- Tells two inductive safety switches on which side of a machine the head is working.
- It rides on the head's carriage, centred on the spindle. Datum: the machine's middle, x = 0.
- The switches are fixed at x = -239 and 239, with faces 12 wide and a range of 4 mm on steel.
- Each switch must come on when the spindle is between 162 and 166 from the middle on its side, and stay on to the end stop at 312.
- Seat on the carriage: flat, 170 long, at least 16 wide each side of the centreline, 6 mm from the switch faces. Two M4 threads, 8 deep, 60 either side of the middle.
- Speed 500 mm/s. It must not work loose or touch a switch.
- 30 a year.

Length follows from the switching points. A switch at 239 that is to come on at 164 needs 75 mm of flag on each side of the spindle, so 150 in all. The other end then passes at 314, just beyond the stop at 312, and the signal holds over the whole range.

Inductive switches reach furthest on steel, so it is S235, zinc plated against rust. At 4 mm thick it leaves 2 mm of air, half the switch's range. A width of 18 covers the 12 mm face with 3 to spare each side.

The two M4 screws are countersunk, because nothing may stand proud of a face that passes so close. M4 × 10 screws enter the carriage by 6 mm, and are set in threadlocking adhesive of medium strength so that they don't work loose. The flag is laser-cut, countersunk in a jig and tumbled before plating.

The model, in CadQuery:

```python
"""Station flag. Centred on the origin, its length along y, which lies along the machine's x; z = 0 is the face on the carriage, and the countersunk face looks at the switches."""

import cadquery as cq

CLEAR = {3: 3.4, 4: 4.5, 5: 5.5, 6: 6.6, 8: 9, 10: 11, 12: 13.5}
SUNK_HEAD = 2.24
FLAG = (18, 150, 4)
FLAG_SCREWS = (-60, 60)

w, length, t = FLAG
result = (
    cq.Workplane("XY")
    .box(w, length, t, centered=(True, True, False))
    .edges("|Z")
    .fillet(2)
    .faces(">Z")
    .workplane(origin=(0, 0, t))
    .pushPoints([(0, y) for y in FLAG_SCREWS])
    .cskHole(CLEAR[4], SUNK_HEAD * 4, 90)
)
```
